In each pole of a 1000 A load-break switch, rotating knives bridge two fixed contacts. This is the fixed contact; it also forms the outside terminal. Heights are from the rotor's axis.

- Knives: two pairs, centred 13 mm to each side of the middle. The knives of a pair stand 8.5 mm apart when open and 10 mm apart on the contact, and reach out to 52 mm. They sweep in sideways, square to the contact's width, and each presses on this contact with about 27 N, half of its spring's 55 N; the other half goes to the opposite contact.
- Housing: a 4 mm wall from 96 to 100 mm, with an opening 44.2 mm wide and 15.8 mm deep. It is closed round the contact from both sides and must hold it against pull and push.
- Outside: flat copper bars 50 mm wide may lie on both faces, 15 mm apart, from 104 mm up. They are clamped by an M12 bolt at 128 mm with washers of 29 mm.
- One M4 screw for a voltage lead, clear of that washer; it serves terminals with no bar on that face.
- Room: from the rotor's drum, 64 mm in diameter, up to 170 mm.
- Yearly need: 8000.

Terminal and contact in one piece save a joint that would heat up. I saw 50 × 15 mm copper bar to 118 mm, from 36 to 154 mm above the axis, and mill the rest.

Two fingers 10 mm wide and 24 mm long enter the knife pairs and overlap them by 16 mm. Their corners are bevelled, 1.5 mm across and 4 mm along the sweep, so that arriving knives are spread and don't strike an edge. That leaves 276 mm² for both, 3.6 A/mm², the tightest section of the part.

Notches 3 mm deep and 4.4 mm high leave a neck of 44 mm in the housing's opening, and their shoulders lock the contact endways. The bolt hole is 13.5 mm. The M4 thread sits at 107 mm, 8 mm to one side, where a ring lug clears the washer.

Silver plating keeps the sliding faces and the bolted joint from building up oxide.

The model, in OpenSCAD:

```openscad
// Fixed contact. Terminal pad, notches for the housing's wall, and two bevelled fingers for the knives.

$fn = 96;

DECK_H = 200;
POLE_WALL = 4;
BAR_W = 50;
TERMINAL_T = 15;
TERMINAL_END = 154;
BOLT_Z = 128;
BAR_HOLE = 13.5;
TERMINAL_TAP = [-8, 107];
TAP_HOLE = 4;
NOTCH_DEEP = 3;
NOTCH_ZS = [DECK_H / 2 - POLE_WALL - 0.4, DECK_H / 2];
FINGER_X = 13;
FINGER_W = 10;
FINGER_ZS = [36, 60];
FINGER_BEVEL = [1.5, 4];  // across, along
eps = 0.01;

// The section of a fixed contact's finger.
module finger() {
    x = FINGER_W / 2;
    y = TERMINAL_T / 2;
    across = FINGER_BEVEL[0];
    along = FINGER_BEVEL[1];
    polygon([
        [x - across, -y], [x, along - y], [x, y - along], [x - across, y],
        [across - x, y], [-x, y - along], [-x, along - y], [across - x, -y]
    ]);
}

// A hole through the bar's thickness, at (x, z).
module hole(d, at) {
    translate([at[0], 0, at[1]])
        rotate([90, 0, 0])
            cylinder(d = d, h = TERMINAL_T + 2 * eps, center = true);
}

module notch() {
    translate([BAR_W / 2 - NOTCH_DEEP, -TERMINAL_T / 2 - eps, NOTCH_ZS[0]])
        cube([NOTCH_DEEP + eps, TERMINAL_T + 2 * eps, NOTCH_ZS[1] - NOTCH_ZS[0]]);
}

difference() {
    union() {
        translate([-BAR_W / 2, -TERMINAL_T / 2, FINGER_ZS[1]])
            cube([BAR_W, TERMINAL_T, TERMINAL_END - FINGER_ZS[1]]);
        for (side = [-1, 1])
            translate([side * FINGER_X, 0, FINGER_ZS[0]])
                linear_extrude(height = FINGER_ZS[1] - FINGER_ZS[0] + eps)
                    finger();
    }
    notch();
    mirror([1, 0, 0]) notch();
    hole(BAR_HOLE, [0, BOLT_Z]);
    hole(TAP_HOLE, TERMINAL_TAP);
}
```
